A small quadcopter carries its 190 g lithium battery strapped against a flat plate underneath, and this part goes between the two: it must stop the battery sliding and keep it off the screw heads. The heads are 5.7 mm across and 1.65 mm high, and stand at (±15.25, ±15.25) and (±22, ±21) mm from the plate's centre. The plate is 37.5 mm wide at its waist, reaches 18 mm fore and aft of the centre, and has a 14 mm hole in the middle. The strap presses with about 50 N. It lands on grass and grit; 300 are needed a year.

Grip and stand-off both come from one piece of self-adhesive natural rubber sheet, laser-cut with its liner on.

The sheet is 2 mm thick, 0.35 mm more than the heads are high. About 850 mm² of rubber carries the 50 N, so the pressure is 0.06 MPa. At a modulus of around 3 MPa the pad sinks some 0.04 mm, and the heads stay clear of the battery.

The outline is 32 x 34 mm, inside the plate's edges and well inside the outer heads. The four inner heads fall at its corners, which are bitten out on a 7.5 mm circle, 0.9 mm clear all round; a screwdriver reaches them with the pad in place. The middle has a 14 mm hole, since there is no plate there to stick to.

The model, in FreeCAD:

```python
"""Battery pad. Self-adhesive rubber: it grips the pack, and keeps it off the screws' heads."""

import math

import FreeCAD as App
import Part
from FreeCAD import Vector

STACK = 30.5 / 2  # inner arm screw, on the 30.5 mm square of standard flight stacks
CORNERS = [(1, -1), (-1, -1), (-1, 1), (1, 1)]
GRIP_PAD, GRIP_PAD_T, HEAD_ROOM = (32, 34), 2, 7.5  # the pack's seat, thicker than the screws' heads are high
LIGHTENING_D = 14  # in the bottom plate


def corners(x, y):
    return [(sx * x, sy * y) for sx, sy in CORNERS]


width, length = GRIP_PAD
pad = Part.makeBox(width, length, GRIP_PAD_T, Vector(-width / 2, -length / 2, 0))
for x, y in corners(STACK, STACK):
    head = Part.makeCylinder(HEAD_ROOM / 2, GRIP_PAD_T + 2, Vector(x, y, -1))
    # the cylinder's seam points outward, clear of the pad
    head.rotate(Vector(x, y, 0), Vector(0, 0, 1), math.degrees(math.atan2(y, x)))
    pad = pad.cut(head)
pad = pad.removeSplitter()

upright = [e for e in pad.Edges if e.BoundBox.ZLength > GRIP_PAD_T / 2]
pad = pad.makeFillet(1, upright)
pad = pad.cut(Part.makeCylinder(LIGHTENING_D / 2, GRIP_PAD_T + 2, Vector(0, 0, -1)))

result = pad
Part.show(result)
```
